A pusher motor in a model glider needs a mount that also closes the rear of its pod. The pod ends in a nearly round rim, 40 mm across outside with a 1.0 mm wall, centred on the motor's shaft. The motor sits inside, 30 mm in diameter, with four M3 holes: two 8 mm to either side of the shaft, two 9.5 mm above and below. Its 4 mm shaft passes out aft with a 6.8 mm retaining ring. Its rear end has four 6 mm vents, 10.5 mm from the shaft and at 45 degrees between the screws. Below the motor a 3 mm thick frame stands on the pod's centre plane; its rear edge ends level with the rim and reaches up to 15.4 mm below the shaft. The mount takes about 10 N of forward thrust and 0.165 N m of torque, and must let the motor's cooling air out. We build 200 a year.

Thrust pushes this plate forward against the pod, so I let the rim itself carry it. A 1.5 mm flange matches the pod's outside and bears on the wall's end; a spigot inside the wall brings the total to 4 mm. The glue then only keeps the plate in place.

Torque would turn a round plate. A blind slot 3.2 mm wide in the spigot's front takes the edge of the 3 mm frame and also sets the plate upright. The flange closes the slot from behind.

Plywood is light and is routed in two depths without a tool of its own. Paint covers the visible face.

The shaft hole is 8 mm, which clears the 6.8 mm ring, and the screws have 3.4 mm holes. Four 9 mm outlets lie on a 12 mm radius, at 45 degrees between the screws. That leaves about 2.3 mm of wood beside each screw hole. The outlets come to 4 x 63.6 = 254 mm², but the motor's end lies flat on the plate and covers part of them. They leave its four vents wholly open, so the air through the motor has 4 x 28.3 = 113 mm². They also reach 1.5 mm past the can, which lets out a little of the air around it.

The model, in build123d:

```python
"""Motor bulkhead. Closes the pod. Its flange bears the thrust on the pod's rim, and the frame's edge clocks its spigot. Its shaft hole clears the motor's retaining ring.
The origin is on the shaft's axis, at the plate's rear face; z points forward and y up."""

import math
from bisect import bisect
from functools import cache
from itertools import accumulate
from build123d import *

SHELL_GLUE = 0.08  # bond line to the inside of a pod
PLAY = 0.1  # bond line on each side of the frame, in its slot
THICK_PLY = 3
M3_CLEAR = 3.4
WALL = 1.0
MOTOR_Z = 165
UPPER_END = 215
BULKHEAD_T, BULKHEAD_FLANGE = 4, 1.5
UPPER_POD = ((-38, 2.5, 168, 170, 173, 2), (-35, 12, 160, 170, 186, 2), (-26, 22, 152, 170, 199, 2.1), (-8, 29, 146, 170, 210, 2.2), (15, 31, 144, 170, 212, 2.2),
             (80, 29.5, 144, 171, 209, 2.2), (140, 26, 144, 169, 201, 2.2), (190, 22, 145, 166, 191, 2.1), (215, 20, 145, 165, 185, 2), (225, 19.2, 145, 164.6, 182.6, 2))
MOTOR_HOLES = ((8, 0), (-8, 0), (0, 9.5), (0, -9.5))  # 16 x 19 motor cross
OUTLET_D, OUTLET_R = 9, 12
MOTOR_D = 30


def sin(a): return math.sin(math.radians(a))


def cos(a): return math.cos(math.radians(a))


def faired(keys, rows, key):
    """The row at key, on curves that pass through the given rows and never overshoot them."""
    steps = [b - a for a, b in zip(keys, keys[1:])]
    rates = [[(v - u) / h for u, v in zip(a, b)] for a, b, h in zip(rows, rows[1:], steps)]
    slopes = [rates[0], *([2 * p * q / (p + q) if p * q > 0 else 0 for p, q in zip(a, b)] for a, b in zip(rates, rates[1:])), rates[-1]]
    k = min(max(bisect(keys, key) - 1, 0), len(steps) - 1)
    t, h = (key - keys[k]) / steps[k], steps[k]
    return [(1 + 2 * t) * (1 - t) ** 2 * a + t * (1 - t) ** 2 * h * p + t * t * (3 - 2 * t) * b + t * t * (t - 1) * h * q
            for a, b, p, q in zip(rows[k], rows[k + 1], slopes[k], slopes[k + 1])]


def spread(a, b, count):
    return [a + (b - a) * k / (count - 1) for k in range(count)]


@cache
def pod_stations(rows, inset=0):
    """Close stations through a pod's rows, inset square to its surface."""
    keys = [0, *accumulate(math.hypot(b[0] - a[0], 2.5 * (b[1] - a[1])) for a, b in zip(rows, rows[1:]))]
    stations = []
    for key in spread(0, keys[-1], max(round(keys[-1] / 14), 16)):
        y, half, low, mid, high, full = faired(keys, rows, key)
        a, b = faired(keys, rows, key - 0.5), faired(keys, rows, key + 0.5)
        slopes = [(b[i] - a[i]) / (b[0] - a[0]) * sign for i, sign in ((1, 1), (2, -1), (4, 1))]
        aft = slopes[0] / math.hypot(1, slopes[0])
        side, under, over = (inset * (math.hypot(1, m) - m * aft) for m in slopes)
        stations.append((y + inset * aft, half - side, low + under, mid, high - over, full))
    return stations


def pod_section(y, half, low, mid, high, full):
    turns = [180 + 15 * k for k in range(24)]
    reach = [(abs(cos(t)) ** full + abs(sin(t)) ** full) ** (-1 / full) for t in turns]
    points = [Vector(half * r * cos(t), y, mid + r * sin(t) * (high - mid if sin(t) > 0 else mid - low)) for t, r in zip(turns, reach)]
    return Wire([Edge.make_spline(points, periodic=True, parameters=list(range(25)))])


def pod_at(rows, y, inset):
    stations = pod_stations(rows, inset)
    return faired([s[0] for s in stations], stations, y)


def bulkhead(rows, y, z, glue=SHELL_GLUE):
    """Outline of a plate across a pod at y, about the height z."""
    _, half, low, mid, high, full = pod_at(rows, y, WALL + glue)
    return Plane.XZ.to_local_coords(Face(pod_section(0, half, low - z, mid - z, high - z, full)))


with BuildPart() as plate:
    with BuildSketch():
        add(bulkhead(UPPER_POD, UPPER_END - BULKHEAD_FLANGE, MOTOR_Z, -WALL))
    extrude(amount=BULKHEAD_FLANGE)
    with BuildSketch():
        add(bulkhead(UPPER_POD, UPPER_END - BULKHEAD_FLANGE, MOTOR_Z))
        with Locations((0, -MOTOR_D / 2 - 3)):
            SlotCenterToCenter(5.4, THICK_PLY + 2 * PLAY, rotation=90, mode=Mode.SUBTRACT)
    extrude(amount=BULKHEAD_T)
    with BuildSketch():
        Circle(4)
        with Locations(*MOTOR_HOLES):
            Circle(M3_CLEAR / 2)
        with PolarLocations(OUTLET_R, 4, 45):
            Circle(OUTLET_D / 2)
    extrude(amount=BULKHEAD_T, mode=Mode.SUBTRACT)

result = plate.part
```
